If a balancer's main spring breaks, its coils fly out against the wall of their turning case, and a radial pin there must be pushed outward to catch on fixed stops. Radii from the case's axis: a sound spring stays inside 70 mm; broken coils lie against the wall; the wall runs from 76 to 77.5; a welded bracket, 2.5 mm thick, has its inner face at 88; the stops are 12 mm round and their tips reach in to 93. A small coil spring between wall and bracket holds the pin inward until then, and the catch is a sideways blow of 4.5 kN near the pin's outer end. Yearly need: 4,000, greased.

The pin has to wait clear of the stops, then reach well behind them. At rest it spans radius 70 to 91.5, which is 1.5 mm short of the stops. The broken coils can push it about 6 mm, until they lie on the wall. A shoulder meets the bracket after 4.5, and the tip then overlaps the stops by 3 mm.

It is turned from 42CrMo4 and hardened to about 42 HRC. The body is 9.5 mm in diameter in the case wall and the tip 8 mm through the bracket. The blow acts about 5.25 mm outside the bracket's middle: 4,500 x 5.25 / 50 = 470 N/mm², well below the strength of the hardened steel.

A groove, 7 mm at its floor, takes a retaining ring. The ring rests on the outside of the case, carries the return spring and keeps the pin from falling inward.

The part in OpenSCAD (millimetres):

```openscad
// Arrest pin. A broken main spring flies out against the case and drives this pin into the way of the stop pins.

$fn = 96;

STOP_TIP_R = 93;
CASE_R = 76;
CASE_T = 1.5;
CASE_OUT = CASE_R + CASE_T;
ARREST_NOSE_R = 70;
ARREST_D = 9.5;
ARREST_TIP_D = 8;
ARREST_STROKE = 4.5;
ARREST_CLIP_D = 7;  // DIN 6799 7
ARREST_CLIP_T = 0.9;
BRACKET_R = 88;

// The profile of a shaft of steps [diameter, from, to], with both ends chamfered.
function stepped(steps, edge = 0.4) =
    let (
        corners = [for (s = steps) for (z = [s[1], s[2]]) [s[0] / 2, z]],
        last = len(corners) - 1,
        r0 = corners[0][0], z0 = corners[0][1],
        r1 = corners[last][0], z1 = corners[last][1]
    )
    concat(
        [[0, z0], [r0 - edge, z0], [r0, z0 + edge]],
        [for (i = [1 : last - 1]) corners[i]],
        [[r1, z1 - edge], [r1 - edge, z1], [0, z1]]
    );

ARREST_PIN = [
    [ARREST_D, ARREST_NOSE_R, BRACKET_R - ARREST_STROKE],
    [ARREST_TIP_D, BRACKET_R - ARREST_STROKE, STOP_TIP_R - 1.5]
];

module ring(bore, d, h) {
    rotate_extrude()
        translate([bore / 2, 0])
            square([(d - bore) / 2, h]);
}

module pin() {
    difference() {
        rotate_extrude()
            polygon(stepped(ARREST_PIN));
        translate([0, 0, CASE_OUT])
            ring(ARREST_CLIP_D, 2 * ARREST_D, ARREST_CLIP_T + 0.05);
    }
}

pin();
```
